- In a spring balancer for a prosthetic forearm, this piece ties the cord to the far end of the compression spring, and slides with it.
- Everything lies on one axis:
  - nylon tube, 14 mm bore, in which the cap slides by about 38 mm
  - spring, 13.7 mm outside and 9.7 mm inside, which pushes on the cap
  - braided cord of 1.2 mm, which comes up through the spring and ends in a spliced eye
  - steel pin, 2.5 x 12 mm, across the axis, through the eye
- If the cord breaks, the cap's back lands on a 3 mm pin across the tube.
- Pull of the cord: up to 190 N.
- No lubricant; the wearer bends the arm all day.
- Yearly need: 60.

It slides dry in nylon, so I turn it from acetal, at 13.6 mm for 0.2 mm of play all round. The 8 mm long body keeps it from tilting, and a chamfer eases its rear edge.

In front a 9.6 mm spigot, 3 mm long, centres the spring, whose end turn rests on the shoulder behind it.

The eye round its pin is 2.5 + 2 x 1.2 = 4.9 mm wide, so the bore is 5 mm right through. The pin sits 3.5 mm from the back, in a reamed hole of 2.48 mm that grips it. It bears on 2.5 x (12 - 5) = 17.5 mm² of acetal, and 190 N make 11 MPa, which the plastic stands for good. At 12 mm the pin ends inside the outline and can't scrape the tube. The back stays a flat ring, to land squarely on the catch pin.

CAD program (build123d, mm):

```python
"""Spring cap."""

from build123d import *

CAP_LENGTH = 8
CAP_PIN_Z = 3.5
GEAR_PIN_HOLE = 2.48  # a press fit for 2.5 pins
ADD = Mode.ADD
CUT = Mode.SUBTRACT


def outline(*corners):
    """A sketch through corners (x, y), or (x, y, radius) where they are rounded."""
    with BuildSketch(mode=Mode.PRIVATE) as sketch:
        Polygon(*[c[:2] for c in corners], align=None)
        for c in corners:
            if len(c) > 2:
                fillet(sketch.vertices().sort_by_distance((*c[:2], 0))[0], c[2])
    return sketch.sketch


def pad(sketch, start, end, plane=Plane.XY, mode=ADD):
    """Extrudes a sketch between two distances from a plane."""
    return extrude(plane.offset(start) * sketch, amount=end - start, dir=plane.z_dir, mode=mode)


def bosses(points, d, start, end, plane=Plane.XY, mode=ADD):
    with BuildSketch(mode=Mode.PRIVATE) as sketch:
        with Locations(*points):
            Circle(d / 2)
    return pad(sketch.sketch, start, end, plane, mode)


def holes(points, d, start, end, plane=Plane.XY):
    bosses(points, d, start, end, plane, CUT)


def turn(*profile, at=Location(), mode=ADD):
    """Revolves a profile of (diameter, z) about z."""
    revolve(at * (Plane.XZ * outline(*[(d / 2, z) for d, z in profile])), Axis.Z.located(at), mode=mode)


with BuildPart() as part:
    turn((5, 0), (12.8, 0), (13.6, 0.4), (13.6, CAP_LENGTH), (9.6, CAP_LENGTH), (9.6, CAP_LENGTH + 2.5), (8.6, CAP_LENGTH + 3), (5, CAP_LENGTH + 3))
    holes([(0, CAP_PIN_Z)], GEAR_PIN_HOLE, -7, 7, Plane.XZ)  # for the pin through the cord's eye

result = part.part
```
